This is the lower part of a toy's motor block. It holds a gear motor in place and closes a clear case. Datum: middle of the underside, x toward the output.

- **Motor:** axis 10.06 mm up. Gearbox 12 mm wide and 10 mm high, from x = -1.4 to 7.6. Behind it the can, a 12 mm round with flats 10 mm apart, runs to -13.4.
- **Coupling on its shaft:** an 11.2 mm drum from x = 9.0 to 14.4, then a 7 mm nose that turns in the end wall, x = 14.8 to 15.9, at 300 rpm.
- **Case:** 31.8 x 15.8 mm outside, 1.1 mm walls from 3.2 mm up. Each long wall has windows 3.4 mm wide, from 4.2 to 5.4 mm up, at x = ±8. The output end has the upper half of the nose's bearing and an open slot about 9.5 mm wide below it. From the roof a stop hangs down to 14.2 mm up, its face at x = 8.9, behind the top of the drum. Each long wall also has three 4.9 mm holes for studs, 9.0 mm up at x = -8, 0 and 8; a stud reaches in to 6.1 mm from the middle.
- **Below:** 4.9 x 1.8 mm studs, four by two at 8 mm.

A child pushes an axle into the coupling with about 15 N, which must not reach the gearbox. Pupils look inside. 40,000 a year.

I start from the 15 N push. A stop rises in front of the gearbox to x = 8.9, just 0.1 mm behind the drum, so with that much end play in the shaft the drum lands on it before the gearbox is loaded. The case's stop meets the top of the drum, so the push doesn't tilt it.

The motor lies in two saddles shaped to the can. The front one also stands just behind the gearbox's corners, so the gearbox is held between saddle and stop. A rest carries it from below. The saddles end 7.0 mm up, so that the front one clears a stud in the middle hole of either long wall by 0.1 mm; at 7.5 mm its top corners would stand 0.26 mm in the stud's way.

At the output end a tongue fills the case's slot and forms the lower half of a 7.3 mm bearing. Split at the axis, it lets the motor and coupling be laid in from above.

A lip 1.1 mm thick locates the case with 0.1 mm of clearance. Four hooks on it stand out 0.5 mm and snap into the windows; sloped tops let the case slide over them.

The piece is clear polycarbonate, tough enough for the snaps. It is injection moulded, with a slide from each side for the hooks' undersides. The studs grip below a 1.2 mm roof.

CAD program (CadQuery, mm):

```python
"""Motor base."""

from math import sqrt
import cadquery as cq

PITCH, BRICK_H, PLATE_H = 8, 9.6, 3.2
STUD_D = 4.9
HOLE_Z = 5.8
PLAY = 0.1  # each face stands this far inside its cell of the grid
GRIP_H = 2  # straight band that grips
LIGHT_GRIP = 0.02  # a plate's low, stiff walls press this far into a stud
TUBE_D = PITCH * sqrt(2) - STUD_D + LIGHT_GRIP
TUBE_BORE = 4.3  # 4.9 leaves too thin a wall
DRAFT = 0.6
MODULE = 1
GEAR_TEETH = 24
PINION_TEETH = 8
CENTRES = MODULE * (GEAR_TEETH + PINION_TEETH) / 2
WALL = 1.1
LIP_T = 1.1
CASE_L, CASE_W = 4 * PITCH - 2 * PLAY, 2 * PITCH - 2 * PLAY
OUTPUT_Z = sqrt(CENTRES ** 2 - PITCH ** 2) - (BRICK_H - HOLE_Z)  # a pinion on the axle meshes with a gear whose axis lies 8 mm aside and 3.8 mm below the underside
MOTOR_W = 12
MOTOR_H = 10
GEARBOX_L = 9
MOTOR_FRONT = 7.6
COUPLING_X = 8.5
COUPLING_HUB_D = 7
DRUM_FROM = 0.5
NOSE_BORE, NOSE_SLOT_W = COUPLING_HUB_D + 0.3, 9.2
RIB_T = 1.1
STOP_X = COUPLING_X + DRUM_FROM - PLAY  # stops behind the drum take the push on an axle off the gearbox
BASE_LIP_L, BASE_LIP_W = CASE_L - 2 * (WALL + PLAY), CASE_W - 2 * (WALL + PLAY)
SADDLE_XS, SADDLE_TOP = (MOTOR_FRONT - GEARBOX_L - RIB_T / 2 - 2 * PLAY, -11), 7  # the first passes just under a stud in the case's middle hole
HOOK_W, HOOK_Z, HOOK_OUT = 3, 4.3, 0.5
HOOKS = [(x, y) for x in (-PITCH, PITCH) for y in (-1, 1)]
BASE = (True, True, False)


def can(length):
    """The motor's can, a cylinder with two flats, along x from the origin."""
    flat = sqrt(MOTOR_W ** 2 - MOTOR_H ** 2) / 2
    return (
        cq.Workplane("YZ", origin=(0, 0, OUTPUT_Z))
        .moveTo(-flat, -MOTOR_H / 2)
        .lineTo(flat, -MOTOR_H / 2)
        .threePointArc((MOTOR_W / 2, 0), (flat, MOTOR_H / 2))
        .lineTo(-flat, MOTOR_H / 2)
        .threePointArc((-MOTOR_W / 2, 0), (-flat, -MOTOR_H / 2))
        .close()
        .extrude(length)
    )


lip_l, lip_w, lip_top = BASE_LIP_L, BASE_LIP_W, OUTPUT_Z - MOTOR_H / 2
plate_top = cq.Workplane("XY", origin=(0, 0, PLATE_H))

base = cq.Workplane("XY").rect(CASE_L, CASE_W).extrude(PLATE_H, taper=DRAFT)

# the room under the plate, whose walls and tubes grip the studs
room = cq.Workplane("XY").box(
    3 * PITCH + STUD_D - 2 * LIGHT_GRIP, PITCH + STUD_D - 2 * LIGHT_GRIP, GRIP_H, centered=BASE
)
tubes = (
    cq.Workplane("XY")
    .rarray(PITCH, PITCH, 3, 1)
    .circle(TUBE_D / 2)
    .circle(TUBE_BORE / 2)
    .extrude(GRIP_H)
)
base = base.cut(room).union(tubes)

# lip, open where the coupling turns
x, y = lip_l / 2, lip_w / 2
lip = (
    plate_top
    .polyline([
        (x, y), (-x, y), (-x, -y), (x, -y),
        (x, -y + LIP_T), (-x + LIP_T, -y + LIP_T), (-x + LIP_T, y - LIP_T), (x, y - LIP_T),
    ])
    .close()
    .extrude(lip_top - PLATE_H)
)
base = base.union(lip)

# saddles; the first also stops the gearbox
saddles = (
    plate_top
    .pushPoints([(x, 0) for x in SADDLE_XS])
    .rect(RIB_T + 0.1, lip_w - 0.2)
    .extrude(SADDLE_TOP - PLATE_H, taper=DRAFT)
)
base = base.union(saddles).cut(can(MOTOR_FRONT - CASE_L / 2 - 5))

# a rest under the gearbox and a stop before it
rest = plate_top.center(MOTOR_FRONT, 0).box(
    2 * (STOP_X - MOTOR_FRONT), lip_w - LIP_T, lip_top - PLATE_H, centered=BASE
)
stop = cq.Workplane("XY", origin=((MOTOR_FRONT + STOP_X) / 2, 0, lip_top)).box(
    STOP_X - MOTOR_FRONT, lip_w - 2 * LIP_T, 1, centered=BASE
)
base = base.union(rest).union(stop)

# tongue with the lower half of the coupling's bearing
tongue_t = WALL + 0.05
tongue = (
    plate_top
    .center(CASE_L / 2 - 0.05 - tongue_t / 2, 0)
    .rect(tongue_t, NOSE_SLOT_W)
    .extrude(OUTPUT_Z - PLATE_H, taper=DRAFT)
)
bearing = (
    cq.Workplane("YZ", origin=(CASE_L / 2, 0, OUTPUT_Z))
    .circle(NOSE_BORE / 2)
    .extrude(2 * WALL, both=True)
)
base = base.union(tongue).cut(bearing)

for x, y in HOOKS:
    hook = (
        cq.Workplane("YZ", origin=(x, 0, 0))
        .polyline([(y * lip_w / 2, HOOK_Z), (y * (lip_w / 2 + HOOK_OUT), HOOK_Z), (y * lip_w / 2, lip_top)])
        .close()
        .extrude(HOOK_W / 2, both=True)
    )
    base = base.union(hook)

result = base
```
